Design the pivot pin for a hand toggle clamp. One pattern serves all four pivots, so 400,000 are needed a year.

- Stack, measured from the outside of the first plate: steel plate 0 to 3 mm, middle member (the handle or the fixed base) 3 to 9 mm, steel plate 9 to 12 mm. Thickness varies a little from clamp to clamp.
- All holes are 6.5 mm. The pin must be fast in both outer plates and run in the middle member with about 0.08 mm play.
- Worst load: 5.1 kN across the pin, from the middle member to the two plates.
- The joint must turn with light, lasting friction and no end play.
- Room: up to 3 mm beyond each outer face; the plates are 15 mm wide at the holes.
- Assembly is by hand at a bench, from one side. Damp workshop, occasional oil.

A permanent pin that takes up a varying stack points to a semi-tubular rivet: its tail is rolled down until the joint rubs lightly, whatever the thickness. Cold heading forms it from wire quickly and with little waste. Stainless steel 304 needs no plating, which rolling and rubbing would damage.

The 6.42 mm journal gives the 0.08 mm play. It is sheared at 3 and 9 mm: 5,083 / (2 × 32.4) = 79 MPa. In the set rivet the 4.5 mm bore reaches only 1 mm into the stack, so both shear planes are solid and rolling the tail doesn't swell the journal.

Under the head, a knurled seat 6.58 mm across and 2.5 mm long bites into the first plate. At the tail the shank swells to fill the 6.5 mm hole.

The head is 10 mm across and 2 mm high. The rolled tail is 9.5 mm across and stands 1.25 mm proud, so both ends keep within the 3 mm allowed.

The model, in build123d:

```python
"""Rivet. Semi-tubular, and fast in both outer plates: knurled under the head, swelled at the tail. The tube is rolled down
on the far plate, however thick the stack is, until the pivot turns with light friction; the solid journal doesn't swell."""

from build123d import *

SHEET = 3
HANDLE_T = 2 * SHEET
PIVOT_D, PIVOT_PLAY = 6.5, 0.08  # only handle and base run on the rivets, in reamed holes
HEAD_D, HEAD_H, HEAD_EDGE = 10, 2, 0.5
STACK = HANDLE_T + 2 * SHEET
JOURNAL_D, KNURL_D, SEAT_L = PIVOT_D - PIVOT_PLAY, PIVOT_D + 0.08, 2.5
BORE_D, BORE_DEPTH, ROLL_D = 4.5, 1, 9.5


def corner(sketch, x, y):
    return sketch.vertices().sort_by_distance((x, y, 0))[0]


with BuildPart() as rivet:
    with BuildSketch(Plane.XZ) as half:
        Rectangle(HEAD_D / 2, HEAD_H, align=(Align.MIN, Align.MAX))
        fillet(corner(half, HEAD_D / 2, -HEAD_H), HEAD_EDGE)
        with Locations(((ROLL_D + BORE_D) / 4, STACK)):
            Circle((ROLL_D - BORE_D) / 4)
        Rectangle(ROLL_D / 2, STACK, align=Align.MIN, mode=Mode.SUBTRACT)
        Rectangle(JOURNAL_D / 2, STACK, align=Align.MIN)
        Rectangle(KNURL_D / 2, SEAT_L, align=Align.MIN)
        with Locations((0, STACK - SEAT_L)):
            Rectangle(PIVOT_D / 2, SEAT_L, align=Align.MIN)
        with Locations((0, STACK - BORE_DEPTH)):
            Rectangle(BORE_D / 2, BORE_DEPTH, align=Align.MIN, mode=Mode.SUBTRACT)
    revolve(axis=Axis.Z)

result = rivet.part
```
